Each side of a robot's head has a small round lamp where an ear would be. Design the piece that the guest sees glowing.

It sits on the head's shell, which is 2.5 mm thick, slightly curved, to a radius of about 190 mm both ways, and has a 20.2 mm hole. From the shell's outside as datum there are 30 mm free inwards, and the lamp may stand up to 6 mm proud. Keep it under 50 mm across; the visor ends close by.

The light comes from one ordinary 5 mm LED, 8.6 mm long with a 5.8 mm collar at its foot, pushed in from inside the head. Your part has to hold it. The glow should be soft and even, with no bright dot. Children will pick at it, so leave no edge to pull. 600 a year.

An even glow from a single LED needs a body that scatters light, so I make the whole piece of opal acrylic. It is round all over, and turning it from rod spares a mould at 600 a year.

A disc of 44 mm, 4 mm high at the hole and 5 mm at its edge, covers the hole and spreads the light. Its outer edge is rounded by 3 mm, which leaves fingers little to grip from the front. Its back is turned hollow to the shell's radius of 190 mm. The shell falls away by 22²/(2 × 190) = 1.3 mm at the disc's edge, against 0.3 mm at the edge of the hole, so a flat back would leave a gap of 1 mm all round, and a fingernail would get in. The hollow back brings the disc's edge down by that 1 mm, onto the shell. On a shell of 170 mm radius 0.1 mm would stay open, too little for a nail. The front is hollowed by 1.5 mm over 25 mm, so that a rim shows.

Behind it a 20 mm stem, 10 long, centres the disc in the shell's 20.2 mm hole; a 0.5 mm chamfer leads it in, and glue holds it. The stem has a bore of 5.1 mm, 9 deep, for the LED, whose collar stops on the stem's end. The bore is 0.1 mm wider than the LED, so a drop of glue at the collar keeps it in. Between the bore's floor and the front's hollow 3.5 mm of opal remains, which blurs the LED but does not make the glow even. From the LED's tip it is 5 mm to the middle of the front and 22 mm to the disc's edge, so by distance alone the edge would get (5/22)², a twentieth of the light, and the middle would show as a bright spot. The bore's floor therefore carries a 5 mm spot of opaque white paint, which turns the straight beam aside. The paint is water-based, because solvents craze turned acrylic. The spot lies 1.4 mm in front of the tip and all but fills the floor, so the tip's light enters the opal through the bore's side. It rises there by at most atan(1.4/2.55) = 29° from the disc's plane, and acrylic, with a refractive index of 1.49, bends that to 19°. From the floor's level it is 5 mm up to the front, which this light reaches 5/tan 19° = 14.5 mm further out, so the spot shades the front out to 17 mm from its middle. The nearest place that the tip still lights straight is 18 mm away from it, so by distance the edge gets (18/22)², two thirds of the light there. All within the 17 mm gets only scattered light, and may look dark. That alone is not yet even, and a lit sample must show whether the scatter in the opal makes it even enough.

CAD program (CadQuery, mm):

```python
"""Ear."""

import cadquery as cq

LEAD_IN = 0.5
EAR_D = 44
EAR_H = 4
EAR_EDGE = 3
EAR_SPIGOT = 20
EAR_STEM = 10
LED_HOLE = (5.1, 9)
EAR_DISH = (25, 1.5)
HEAD_R, SAG = 190, 0.3  # radius of the shell's outside, and its fall at the edge of the hole, where z = 0

top = cq.Workplane("XY", origin=(0, 0, EAR_H))
foot = cq.Workplane("XY", origin=(0, 0, -EAR_STEM))

ear = top.circle(EAR_D / 2).extrude(-2 * EAR_H).faces(">Z").edges().fillet(EAR_EDGE)
# the hollow back follows the shell
ear = ear.cut(cq.Workplane("XY", origin=(0, 0, SAG - HEAD_R)).sphere(HEAD_R))
# the stem runs 1 mm into the disc, past the hollow
stem = foot.circle(EAR_SPIGOT / 2).extrude(EAR_STEM + 1).faces("<Z").edges().chamfer(LEAD_IN)
ear = ear.union(stem)
ear = ear.cut(top.circle(EAR_DISH[0] / 2).extrude(-EAR_DISH[1]))
# takes a 5 mm LED; a 5 mm spot of white paint goes on its floor
ear = ear.cut(foot.circle(LED_HOLE[0] / 2).extrude(LED_HOLE[1]))

result = ear
```
